A table and its cabinet hang forward from two posts, on a level tray. One of these struts under each side keeps the tray from dropping.

Datum: the post's front face, and heights from the floor.
- The tray's underside is at 615 mm and reaches 380 mm forward.
- The post is 40 mm wide and ends at the tray.
- From 45 mm in front of the post onward, a moving frame passes below. Everything must stay within 820 mm of a horizontal axis that lies 1060 mm up and 160 mm in front of the post.
- With a 20 kg model at the worst place on the rim, a strut at 45 degrees would carry about 750 N in compression.
- Both ends are closed by their neighbours, and the whole is oven-coated.
- 60 a year, indoors.

At 45 degrees, both ends take the same saw cut: one lies flat under the tray, the other flat against the post. The strut meets the tray at its front edge, where the lever is longest. It reaches the post about 360 mm lower, and in the moving frame's zone it stays within 790 mm of the axis.

It is S235 box tube, 40 x 30 x 2 mm, 507 mm long on its centreline. The 40 mm width makes its sides flush with the post. Strength doesn't set the section: 750 N on 257 mm² is 3 MPa.

Welding closes the tube at both ends, so a 4 mm hole in the downward face lets hot air out.

The part in CadQuery (millimetres):

```python
"""Brace. The origin is the middle of its centreline, X runs down it to the post, and -Z is the downward face.

The constants ending in _Y are measured rearward from the moving frame's axis.
"""

from math import sqrt
import cadquery as cq

TUBE_WALL, TUBE_CORNER = 2, 3
POST_TUBE = (40, 30)
ARM_TUBE = (60, 20)
VENT_D = 4  # lets hot air out of closed tubes
ARM_Y = 170
ARM_GAP = ARM_Y - ARM_TUBE[1] / 2
CABINET_D = 410
CABINET_Y = -15
BRACE_Y = CABINET_Y - CABINET_D / 2 + POST_TUBE[1] / sqrt(2)  # where its axis meets the tray
BRACE_RUN = ARM_GAP - BRACE_Y  # it falls at 45 degrees


def box_tube(size, length):
    """Box tube along X, about the origin, with square ends."""
    bore = (
        cq.Workplane("XY")
        .box(length, size[0] - 2 * TUBE_WALL, size[1] - 2 * TUBE_WALL)
        .edges("|X")
        .fillet(TUBE_CORNER - TUBE_WALL)
    )
    return cq.Workplane("XY").box(length, *size).edges("|X").fillet(TUBE_CORNER).cut(bore)


length = BRACE_RUN * sqrt(2)
reach = POST_TUBE[1]

# both ends are sawn at 45 degrees, longest along the downward face
sawn = (
    cq.Workplane("XZ")
    .polyline([
        (-length / 2 - reach, -reach),
        (length / 2 + reach, -reach),
        (length / 2 - reach, reach),
        (-length / 2 + reach, reach),
    ])
    .close()
    .extrude(POST_TUBE[0], both=True)
)

brace = (
    box_tube(POST_TUBE, length + 2 * reach)
    .intersect(sawn)
    .faces("<Z")
    .workplane(origin=(0, 0, 0))
    .hole(VENT_D, 2 * TUBE_WALL)
)

result = brace
```
